- Takes the arc when one pole of a 690 V switch breaks up to 1000 A, so that the main contacts don't burn.
- It stands on the front of a copper-alloy block, a face 60 wide and 10 high; the datum is that face's centre.
- Two moving toes touch it first and leave it last. Each has a tip 5 wide and 8 high, centred 3.8 left or right of the datum and 1 below it. With the switch fully closed, the tips rest 3.8 in front of the block, and must then stand 0.8 clear of this contact.
- A steel runner, 40 wide, lies on top of the block, and leads the arc up into the quenching plates.
- 10,000 operations.
- Four poles to a switch: 8000 a year.

Every opening under load draws an arc from this face, and plain copper would melt away there. Tungsten stands the heat while copper between its grains carries the current. The mixture can't be cast as an alloy, so the contact is pressed from powder and sintered, then brazed to the block.

It is a plain block of 20 × 10 × 3 mm. The two tips span 7.6 + 5 = 12.6 mm, so 3.7 mm remain at each side for an arc that starts at a tip's edge. The rest of the 60 mm face needs no tungsten.

The height is that of the copper block. The contact's upper edge therefore ends right under the runner, and the arc can climb on to it without crossing bare copper.

A thickness of 3 mm leaves the 0.8 mm gap to the closed toes, so the main contacts carry the steady current.

The model, in build123d:

```python
"""Arcing contact, drawn lying on its back: the origin is the brief's datum, z points forward from the block, and y points up."""

import cmath
import math
from build123d import *

def polar(radius, degrees):
    return cmath.rect(radius, math.radians(degrees))


def angle(way):
    return math.degrees(cmath.phase(way))


ARCING_T = 10
ARCING_W = 20
TIP_T = 3


def xy(place):
    return (place.real, place.imag)


def profile(*corners):
    """A face with straight sides. A corner is a place, or (place, radius)."""
    corners = [c if isinstance(c, tuple) else (c, 0) for c in corners]
    runs = []
    for k, (place, radius) in enumerate(corners):
        back, on = (corners[i % len(corners)][0] - place for i in (k - 1, k + 1))
        back, on = back / abs(back), on / abs(on)
        half = abs(cmath.phase(on / back)) / 2
        reach = radius / math.tan(half)
        crown = place + polar(radius / math.sin(half) - radius, angle(back + on))
        runs.append((place + back * reach, crown, place + on * reach))
    return closed(runs)


def closed(runs):
    """A face from arcs (start, crown, end) and the lines between them; an arc of no length is a sharp corner."""
    edges = []
    for (start, crown, end), following in zip(runs, runs[1:] + runs[:1]):
        if abs(end - start) > 1e-6:
            edges.append(Edge.make_three_point_arc(xy(start), xy(crown), xy(end)))
        if abs(following[0] - end) > 1e-6:
            edges.append(Edge.make_line(xy(end), xy(following[0])))
    face = Face(Wire(edges))
    return face if face.normal_at().Z > 0 else -face


def rect(a0, a1, b0, b1, radius=0):
    return profile(*[(complex(a, b), radius) for a, b in ((a0, b0), (a1, b0), (a1, b1), (a0, b1))])


def field(a, b, wide, high, radius=0):
    return rect(a - wide / 2, a + wide / 2, b - high / 2, b + high / 2, radius)


def prisms(faces, plane, amount, draft, mode):
    placed = [plane * face for face in (faces if isinstance(faces, list) else [faces])]
    extrude([face if amount > 0 else -face for face in placed], abs(amount), taper=draft, mode=mode)


def along_z(faces, start, end, draft=0, mode=Mode.ADD):
    """Extrudes faces of the plan (x, y) in the open BuildPart, from start to end in z. With draft they narrow toward the end."""
    prisms(faces, Plane.XY.offset(start), end - start, draft, mode)


wide = ARCING_W
high = ARCING_T
radius = 0
thick = TIP_T

with BuildPart() as film:
    along_z(field(0, 0, wide, high, radius), 0, thick)

result = film.part
```
